This cross-beam sits behind a snow broom's hood and ties the head together. Datum: the broom's axis at mid-width; x forward, z up.

- Drive tube: 40 mm, along x at z 75, passes through.
- Hood's rear wall: from (x -240, z -9) to (-226, 133). M8 bolts at y ±100, z 45 and y ±190, z 70.
- Hoop legs: 25 mm tube, vertical, at x -264, y ±160, entering from above.
- Castor posts: 20 mm, vertical, at x -268, y ±203, from below. An M10 height screw on the same axis comes from above. Each post slides in a sleeve, 30 mm outside, from z 1.6 to 89. The screw runs in the sleeve's tapped cap, whose top passes the castor's push up into this beam.
- Two support tongues: 4 mm thick, at y ±128, z 1.5 to 88.5, reaching from x -288 to -256.

One castor can push up with 900 N. Salted slush. 200 a year.

Hoop and posts need two levels of support, and the tongues want metal above and below them. A channel that opens to the rear gives all three. I fold it from 4 mm S235, 456 mm long and 96 mm high outside. Its flanges are 88 mm apart inside, which takes the 87 mm tongues with half a millimetre to spare at each edge for welding.

The web leans 5.6°, like the hood, so the hood bolts up flat.

The hoop's legs pass 25.4 mm holes in the upper flange and stand on the lower one. For the posts there are 20.5 mm holes below and 11 mm holes above for the height screws.

The drive tube's top stands 2 mm above the channel. So the web has a 41 mm seat open at the top, and the upper flange a 30 mm slot, along whose two edges the tube is welded.

The model, in FreeCAD:

```python
"""Head channel. About the brush's axis; its web leans with the hood."""

import FreeCAD as App
import Part
from FreeCAD import Vector
from math import atan2, cos, sin, sqrt, tan

SIDES = (-1, 1)
DOWN = Vector(0, 0, -1)
PLATE_T = 4
CLEAR = {3: 3.4, 4: 4.5, 5: 5.5, 6: 6.6, 8: 9, 10: 11, 12: 13}
BRUSH_X = 950
BRUSH_Z = 185
WORM_RISE = 75
SHAFT_Z = BRUSH_Z + WORM_RISE
TORQUE_TUBE_D = 40
CHANNEL_REAR, CHANNEL_BOTTOM, CHANNEL_TOP, CHANNEL_HALF = 662, 182, 278, 228
HOOD_FOOT = (710, 176)
HOOD_KNEE = (724, 318)
HOOD_LEAN = atan2(HOOD_KNEE[0] - HOOD_FOOT[0], HOOD_KNEE[1] - HOOD_FOOT[1])
HOOD_BOLTS = [(s * y, z) for s in SIDES for y, z in ((100, 230), (190, 255))]
HOOP_D = 25
HOOP_Y = 160
HOOP_LEG_X = 686
REAR_POST_AT = (682, 203)
REAR_POST_D = 20


def block(xs, ys, zs):
    return Part.makeBox(xs[1] - xs[0], ys[1] - ys[0], zs[1] - zs[0], Vector(xs[0], ys[0], zs[0]))


def drill(points, way, d, depth):
    """Cutters for holes from the points; they stand out 1 mm at both ends."""
    return [Part.makeCylinder(d / 2, depth + 2, p - way, way) for p in points]


def round_bends(solid, points, r):
    """Round the edges along y whose middles are at the points."""
    edges = [e for e in solid.Edges if any(e.CenterOfMass.distanceToPoint(p) < 0.01 for p in points)]
    return solid.makeFillet(r, edges)


HOOD_NORMAL = Vector(cos(HOOD_LEAN), 0, -sin(HOOD_LEAN))
HOOD_UP = Vector(sin(HOOD_LEAN), 0, cos(HOOD_LEAN))


def on_hood(y, z, out=0):
    """A point of the hood's rear wall, or so far ahead of it."""
    return Vector(HOOD_FOOT[0] + (z - HOOD_FOOT[1]) * tan(HOOD_LEAN), y, z) + HOOD_NORMAL * out


BRUSH_AT = Vector(BRUSH_X, 0, BRUSH_Z)

# the bent sheet: outer corners on the hood, inner corners one thickness behind
outer = [on_hood(0, CHANNEL_BOTTOM), on_hood(0, CHANNEL_TOP)]
behind = Vector(PLATE_T / cos(HOOD_LEAN), 0, 0)
inner = [on_hood(0, CHANNEL_TOP - PLATE_T) - behind, on_hood(0, CHANNEL_BOTTOM + PLATE_T) - behind]
corners = [
    Vector(CHANNEL_REAR, 0, CHANNEL_BOTTOM),
    *outer,
    Vector(CHANNEL_REAR, 0, CHANNEL_TOP),
    Vector(CHANNEL_REAR, 0, CHANNEL_TOP - PLATE_T),
    *inner,
    Vector(CHANNEL_REAR, 0, CHANNEL_BOTTOM + PLATE_T),
]
section = Part.Face(Part.makePolygon(corners + corners[:1]))
section.translate(Vector(0, -CHANNEL_HALF, 0))
part = section.extrude(Vector(0, 2 * CHANNEL_HALF, 0))
part = round_bends(part, outer, 2 * PLATE_T)
part = round_bends(part, inner, PLATE_T)

seat = TORQUE_TUBE_D / 2 + 0.6  # a saddle for the torque tube, which runs out through the upper bend
slot = sqrt(seat ** 2 - (CHANNEL_TOP - PLATE_T - SHAFT_Z) ** 2)  # the tube's crown stands in the upper flange, and is welded to it along both sides
centre = on_hood(0, SHAFT_Z, 1)
right = centre - Vector(0, seat, 0)
left = centre + Vector(0, seat, 0)
rise = HOOD_UP * (2 * seat)
saddle = Part.Wire([
    Part.Arc(right, centre - HOOD_UP * seat, left).toShape(),
    Part.LineSegment(left, left + rise).toShape(),
    Part.LineSegment(left + rise, right + rise).toShape(),
    Part.LineSegment(right + rise, right).toShape(),
])
part = part.cut(Part.Face(saddle).extrude(HOOD_NORMAL * (-2 * PLATE_T)))
part = part.cut(block((CHANNEL_REAR + 42, BRUSH_X), (-seat, seat), (SHAFT_Z + PLATE_T, CHANNEL_TOP + 1)))
part = part.cut(block((CHANNEL_REAR - 1, BRUSH_X), (-slot, slot), (SHAFT_Z + PLATE_T, CHANNEL_TOP + 1)))

holes = drill([on_hood(y, z) for y, z in HOOD_BOLTS], -HOOD_NORMAL, CLEAR[8], PLATE_T)
holes += drill([Vector(HOOP_LEG_X, s * HOOP_Y, CHANNEL_TOP) for s in SIDES], DOWN, HOOP_D + 0.4, PLATE_T)
for z, d in ((CHANNEL_TOP, CLEAR[10]), (CHANNEL_BOTTOM + PLATE_T, REAR_POST_D + 0.5)):
    holes += drill([Vector(REAR_POST_AT[0], s * REAR_POST_AT[1], z) for s in SIDES], DOWN, d, PLATE_T)
part = part.cut(holes).removeSplitter()

result = part.translated(-BRUSH_AT)
Part.show(result)
```
